A steel strap holds each battery of an indoor robot down, and something has to fill the space between them. Please design that filler.

The battery's top is flat here, 181 mm long. Its height varies by 2 mm either way from one delivery to the next. The strap passes over it lengthwise: 25 mm wide, 188 mm between its legs, with an inside radius of 5 mm at both corners. With a battery of nominal height the space is 7 mm. The strap is screwed down to a fixed height, so it can't follow the battery.

The 6.5 kg battery must not rattle over tile joints, and it is changed by hand now and then. Two batteries per robot, 80 pads a year.

The space can be anything from 5 to 9 mm, so the filler has to be springy and thicker than the largest gap. I take 10 mm foam. It is squeezed to 7 mm under a nominal battery, to 9 under a short one and to 5 under a tall one, so it always presses.

It is cut flat by laser from sheet, which needs no tool. The width is the strap's own 25 mm. The length is 171 mm: between the strap's corner radii the steel is flat for 188 − 10 = 178 mm, so the pad ends 3.5 mm before each bend and lies flat. The corners are rounded by 3 mm.

The part in OpenSCAD (millimetres):

```openscad
// Strap pad.

$fn = 96;

BATTERY = [181, 77, 167];
STRAP_FOAM = 10;
STRAP_W = 25;

module window(half_width, low, high, radius) {
    translate([-half_width, low])
        offset(r = radius)
            offset(delta = -radius)
                square([2 * half_width, high - low]);
}

linear_extrude(STRAP_FOAM)
    window(BATTERY[0] / 2 - 5, -STRAP_W / 2, STRAP_W / 2, 3);
```
